At the left of a machine cabin's front doorway stands a post that a sliding door shuts against. It is welded between a sill and a head rail 1,866 mm apart. The door's edge plate stops 2 off its right face, against a magnetic strip, and reaches 48 behind the post's front face. Measured from the post's foot and front face, a coded safety switch, M12 x 1 and 36 long, sits flush in the right face at 1,648 up and 30 back, opposite its magnet. The magnetic strip, 25 wide, 300 high and 2 thick, is stuck to the same face, centred 898 up. The switch's 5 mm lead must run protected and come out toward the cabin's inside through a 20 mm bush. The hall is dusty; 120 posts a year.

A hollow section protects the switch and its lead without a separate cover, so the post is a 60 x 60 x 5 tube, sawn to 1,866 mm, drilled in a jig and painted with its wall.

Its 60 mm depth backs the door's 48 mm plate with 12 to spare and puts the switch, 30 back, on the middle of the face. Inside, 50 mm is clear. The switch reaches 31 past the wall, which leaves 19 for its lead to turn down.

The switch screws directly into the wall: M12 x 1 finds five turns in 5 mm. The lead leaves by a 20 mm hole in the rear face, 100 below the switch, so it can be fished out before the switch is turned in. The magnetic strip needs only the flat face.

CAD program (build123d, mm):

```python
"""Switch post. The front door shuts against it.

The origin is the middle of the post's foot: x runs to the right, y to the rear and z up, so the front face is y = -30.
The heights named _Z, _Z0 and _Z1 count from the floor, 252 below the foot.
"""

from build123d import *

SKIRT = 188
HEIGHT = 2200
SKIN = 2
SKIN_PLAY = 2
SILL = (220, 60, 5)
HEAD_RAIL = (220, 80, 5)
POST = (60, 60, 5)
FRAME_Z0 = SKIRT + SKIN + SKIN_PLAY
FRAME_Z1 = HEIGHT - SKIN
POST_Z0, POST_Z1 = FRAME_Z0 + SILL[1], FRAME_Z1 - HEAD_RAIL[1]
DOOR_SWITCH_Z = 1900
DOOR_LEAD_Z = 1800
LEFT = (-1, 0, 0)
FRONT = (0, -1, 0)
CUT = Mode.SUBTRACT


def facing(point, way):
    """The place at point whose +z looks along way."""
    return Location(Plane(point, z_dir=way))


def rods(d, points, way, length, mode=Mode.ADD):
    if points:
        with Locations(*[facing(p, way) for p in points]):
            Cylinder(d / 2, length, align=(Align.CENTER, Align.CENTER, Align.MIN), mode=mode)


def holes(d, points, way, depth):
    rods(d, points, way, depth, CUT)


def hollow(section, length, along):
    """A length of hollow section from the origin along "x", "y" or "z"."""
    w, h, wall = section
    with BuildPart() as tube:
        with BuildSketch({"x": Plane.YZ, "y": Plane.XZ, "z": Plane.XY}[along]):
            RectangleRounded(w, h, 2 * wall)
            RectangleRounded(w - 2 * wall, h - 2 * wall, wall, mode=CUT)
        extrude(amount=-length if along == "y" else length)
    return tube.part


def make_cabin_post():
    return hollow(POST, POST_Z1 - POST_Z0, "z")


with BuildPart() as post:
    add(make_cabin_post())
    holes(12, [(POST[0] / 2, 0, DOOR_SWITCH_Z - POST_Z0)], LEFT, POST[2])  # M12 x 1
    holes(20, [(0, POST[1] / 2, DOOR_LEAD_Z - POST_Z0)], FRONT, POST[2])

result = post.part
```
